- Covers the sides and front of a left prosthetic knee and holds its outside connections.
- Datum: knee axis in the leg's mid-plane; x left, y back, z up, mm.
- Knee block: a drum at most 55 wide and 42 in radius turns 120° inside.
- Frame: outer faces at x ±34; M3 threads at (−12,23) and (25,0) in y,z. Bearing bosses, 20 in radius and drawn out to y −33 in front, stand out to x ±44, an encoder on the left one to x 51, a screw head on the right one to x −50.5.
- Shin covers below: top edge in y,z (−70,−26), (−43,−10), (−8,−44), (34,−44).
- Three M8 panel parts, reached from behind: stop lead at (44.5,25,18.5), switch at (−44.5,25,18.5), charging at (−44.5,31,−25). Bodies run 16 to 20 deep; nuts are 10 across flats.
- A 2 mm lead crosses in front, clear of the drum.
- Leg limit: 135 wide, 125 deep.
- Hands and trousers touch it. One per set, five sets yearly.

This shape has wells, bosses and hooks inside a curved skin. Printing in tough resin makes it in one piece at five a year; paint finishes it.

The cuff is 118 mm wide with a 2.4 mm wall. A 57 mm slot leaves 1 mm each side of the drum. In front, a bridge joins the cheeks and starts 44.5 mm from the axis, 2.5 mm off the drum. Carried up to z 14.4, it would run out to a sharp wedge of about 40°, which hands and trousers would meet. So it ends at z 11.2, where it is still more than 1 mm thick. The program rounds its corner toward the drum by 1 mm, but in the middle, where the inner face leans too, an edge of about 80° remains. This edge and the blunt front corner, of about 130°, are sanded round before painting.

The bridge has three hooks, each with a 3.4 mm bore and a 1.8 mm mouth, so the 2 mm lead snaps in. With the middle hook alone, a lead drawn tight to the frame's front edge (x 34, y −34) would pass 38 mm from the axis at x 27.5, where the drum reaches 41. So two more stand at x ±24, y −49, z −4: from the edge of their bores (x 26, y −47.3), the near side of a tight lead passes 44.8 mm from the axis there. A tight lead pulls toward the drum, so all three mouths open downward.

Four bosses meet the frame, with M3 heads sunk in 6.4 mm counterbores. The lower edge stays 3 mm above the shin covers.

Each panel part sits in a 15 mm well with a 4 mm floor, which is stiffer than the skin and keeps heads below the surface. The upper two tilt 18°, so that their inner ends pass over the knee's bosses.

CAD program (CadQuery, mm):

```python
"""Cuff left."""

import math
import cadquery as cq

RIGHT, LEFT = SIDES = (-1, 1)  # the wearer's sides, as the sign of x
CLEAR = {2.5: 2.9, 3: 3.4, 4: 4.5, 5: 5.5, 6: 6.6}
PLATE_X = 29
PLATE_T = 5
PLATE_R = 30
CUFF_SCREWS = [(-12, 23), (25, 0)]
SHELL_WALL = 2.4
SHELL_CBORE = 6.4
SHELL_SEAT = 3
RIM = [(-70, -26), (-43, -10), (-8, -44), (34, -44), (36, -56), (70, -76)]  # the shells' top edge, from the side
CUFF = [(-46, -59, 59, -53, 38, (4, 2.5), 3), (-22, -59, 59, -53, 40, (4, 2.5), 3), (-5, -59, 59, -57, 41, (4, 2.5), 3), (13, -58, 58, -46, 39, (4, 3.2), 2),
        (37, -56, 56, -37, 35, (4, 4), 0)]
CUFF_END, CUFF_GAP, CUFF_SLOT, CUFF_BRIDGE, CUFF_RING, CUFF_BOSS_D = 16, 3, 57, -44.5, (42, 4), 9
CUFF_SEAM_X, CUFF_SEAM, CUFF_SEAM_BACK = 34, (1.2, 0.7), -36  # between the bridge and each cheek
CUFF_TOP, CUFF_EDGE_R = 11.2, 1  # the bridge ends here, before the slot thins its leaning skin to a wedge
HOOKS, HOOK_D, HOOK_W, HOOK_BORE, HOOK_MOUTH = [(-24, -49, -4), (0, -51.5, -4), (24, -49, -4)], 8, 4, 3.4, 1.8  # hold a lead clear of the knee block
PORT_X, PORTS = 44.5, {"lead": (1, 25, 18.5, 18), "switch": (-1, 25, 18.5, 18), "charge": (-1, 31, -25, 0)}  # side, the seat's y and z, and its dip, which clears the knee's boss
PORT_D = 8
PORT_BOSS_D = 19
PORT_WELL_D = 15
PORT_DEPTH = 4
PORT_L = 16
PORT_HOLE = PORT_D + 0.3
UPRIGHT = cq.Plane((0, 0, 0), (0, 0, 1), (0, 1, 0))
FAR = 400


def oval(x, y0, y1, z0, z1, n, mid):
    """The outline across X at x: y0 to y1 wide at height mid, z0 to z1 high. n: 2 an ellipse, 4 nearly square; (above, below)."""
    y, half, edges = (y0 + y1) / 2, (y1 - y0) / 2, []
    turns = [k * math.pi / 400 for k in range(401)]
    for high, power in zip((z1 - mid, z0 - mid), n):
        rise = [abs(math.sin(t)) ** (2 / power) if 0 < k < 400 else 0 for k, t in enumerate(turns)]
        fine = [cq.Vector(x, y + half * math.copysign(abs(math.cos(t)) ** (2 / power), math.cos(t)), mid + high * r) for t, r in zip(turns, rise)]
        run = [0]
        for a, b in zip(fine, fine[1:]):
            run.append(run[-1] + (b - a).Length)
        spots = [(sum(r <= s for r in run) - 1, s) for s in [run[-1] * k / 12 for k in range(1, 12)]]
        points = [fine[0], *(fine[i] + (fine[i + 1] - fine[i]) * ((s - run[i]) / (run[i + 1] - run[i])) for i, s in spots), fine[-1]]
        ways = [cq.Vector(0, 0, way * high).normalized() * (run[-1] / 12) for way in (1, -1)]
        edges.append(cq.Edge.makeSpline(points, tangents=ways, parameters=list(range(13)), scale=False))
    return cq.Wire.assembleEdges(edges)


def rounded(row, depth):
    """Rows that close an end over depth: a barrel about "y"."""
    x, y0, y1, z0, z1, n, mid = row
    y, out = (y0 + y1) / 2, []
    for f in (0.12, 0.2, 0.3, 0.4, 0.5, 0.6, 0.7, 0.8, 0.87, 0.93, 0.97, 0.99, 1):
        fy, fz = 1 - (1 - f) * 0.1, f
        out.append((x + depth * (1 - math.sqrt(1 - f * f)), y + (y0 - y) * fy, y + (y1 - y) * fy, mid + (z0 - mid) * fz, mid + (z1 - mid) * fz, n, mid))
    return out


def even(rows):
    """Rows at even steps, on curves that pass through the given ones and never overshoot them."""
    flat = [(*r[:5], *r[5], r[6]) for r in rows]
    steps = [math.hypot(b[0] - a[0], max(abs(v - u) for u, v in zip(a[1:5], b[1:5]))) for a, b in zip(flat, flat[1:])]
    rates = [[(v - u) / h for u, v in zip(a, b)] for a, b, h in zip(flat, flat[1:], steps)]
    slopes = [rates[0], *([2 * p * q / (p + q) if p * q > 0 else 0 for p, q in zip(a, b)] for a, b in zip(rates, rates[1:])), rates[-1]]
    out, count = [], min(max(round(sum(steps) / 15), 20), 40)
    for i in range(count):
        s, k = i * sum(steps) / (count - 1), 0
        while k < len(steps) - 1 and s > steps[k]:
            s, k = s - steps[k], k + 1
        t, h = s / steps[k], steps[k]
        r = [(1 + 2 * t) * (1 - t) ** 2 * a + t * (1 - t) ** 2 * h * p + t * t * (3 - 2 * t) * b + t * t * (t - 1) * h * q for a, b, p, q in zip(flat[k], flat[k + 1], slopes[k], slopes[k + 1])]
        out.append((*r[:5], (r[5], r[6]), r[7]))
    return out


def body(rows, end, wall=0.0, past=1.0):
    """A smooth solid through rows. With wall: the room inside it, which runs past an open end."""
    near = [(rows[max(k - 1, 0)], rows[min(k + 1, len(rows) - 1)]) for k in range(len(rows))]
    rows = [(r[0], *(r[i] + wall * math.hypot(1, (b[i] - a[i]) / (b[0] - a[0])) * (1 if i % 2 else -1) for i in range(1, 5)), *r[5:]) for r, (a, b) in zip(rows, near)]
    first = (rows[0][0] - past * bool(wall), *rows[0][1:])
    last = (rows[-1][0] - wall, *rows[-1][1:])
    rows = [first, *rows[1:-1], *rounded(last, wall - end)[::-1]]
    return cq.Solid.makeLoft([oval(*r).moved(cq.Location(UPRIGHT)) for r in even(rows)])


def facing(point, way):
    return cq.Plane(point, normal=way)


def rounds(places, d, z0, z1):
    """A cylinder of diameter d from z0 to z1 at each place."""
    out = cq.Workplane()
    for place in places:
        out = out.union(cq.Workplane(place).workplane(offset=z0).circle(d / 2).extrude(z1 - z0))
    return out


def cuff_skin(wall=0.0):
    return cq.Workplane(obj=body(CUFF, CUFF_END, wall))


def port(name):
    """The seat of a socket or switch, in a well in the back of the left cuff."""
    side, y, z, dip = PORTS[name]
    return facing((side * PORT_X, y, z), (0, math.cos(math.radians(dip)), -math.sin(math.radians(dip))))


def make_cuff_left():
    bosses = [facing((side * (PLATE_X + PLATE_T), y, z), (side, 0, 0)) for side in SIDES for y, z in CUFF_SCREWS]
    ports = [port(name) for name in PORTS]
    lower, hooks = [(y, z + CUFF_GAP) for y, z in RIM[:-2]], [cq.Plane(at, (0, 1, 0), (1, 0, 0)) for at in HOOKS]
    room = (
        cuff_skin(SHELL_WALL)
        .cut(rounds(bosses, CUFF_BOSS_D, 0, PLATE_X))
        .cut(rounds(ports, PORT_BOSS_D, -PORT_DEPTH, PORT_L))
        .cut(rounds(hooks, HOOK_D, -HOOK_W / 2, HOOK_W / 2))
    )
    seams = (
        cq.Workplane()
        .pushPoints([(side * CUFF_SEAM_X, CUFF_SEAM_BACK - PLATE_R / 2) for side in SIDES])
        .box(CUFF_SEAM[0], PLATE_R, 2 * PLATE_R)
        .cut(cuff_skin(CUFF_SEAM[1]))
    )
    rings = [facing((side * CUFF_SLOT / 2, 0, 0), (side, 0, 0)) for side in SIDES]
    slot = (  # behind the bridge and over it
        cq.Workplane("YZ")
        .moveTo(CUFF_BRIDGE, -FAR)
        .lineTo(FAR, -FAR)
        .lineTo(FAR, FAR)
        .lineTo(-FAR, FAR)
        .lineTo(-FAR, CUFF_TOP)
        .lineTo(CUFF_BRIDGE - CUFF_EDGE_R, CUFF_TOP)
        .tangentArcPoint((CUFF_BRIDGE, CUFF_TOP - CUFF_EDGE_R), relative=False)
        .close()
        .extrude(CUFF_SLOT / 2, both=True)
    )
    below = (
        cq.Workplane("YZ")
        .polyline([*lower[::-1], (lower[0][0], -FAR), (FAR, -FAR), (FAR, lower[-1][1])])
        .close()
        .extrude(FAR, both=True)
    )
    mouth = HOOK_D / 2 + 1
    mouths = cq.Workplane().pushPoints([(x, y, z - mouth / 2) for x, y, z in HOOKS]).box(HOOK_W, HOOK_MOUTH, mouth)
    return (
        cuff_skin()
        .cut(seams)
        .union(rounds(rings, 2 * CUFF_RING[0], -1, CUFF_RING[1]))
        .cut(room)
        .cut(slot)
        .cut(below)
        .cut(rounds(bosses, CLEAR[3], 0, SHELL_SEAT))
        .cut(rounds(bosses, SHELL_CBORE, SHELL_SEAT, PLATE_X))
        .cut(rounds(ports, PORT_HOLE, -PORT_DEPTH - 1, 0))
        .cut(rounds(ports, PORT_WELL_D, 0, PORT_L))
        # the mouths open downward; the cuts are no wider than a hook, so that they spare the skin
        .cut(rounds(hooks, HOOK_BORE, -HOOK_W / 2, HOOK_W / 2))
        .cut(mouths)
    )


result = make_cuff_left()
```
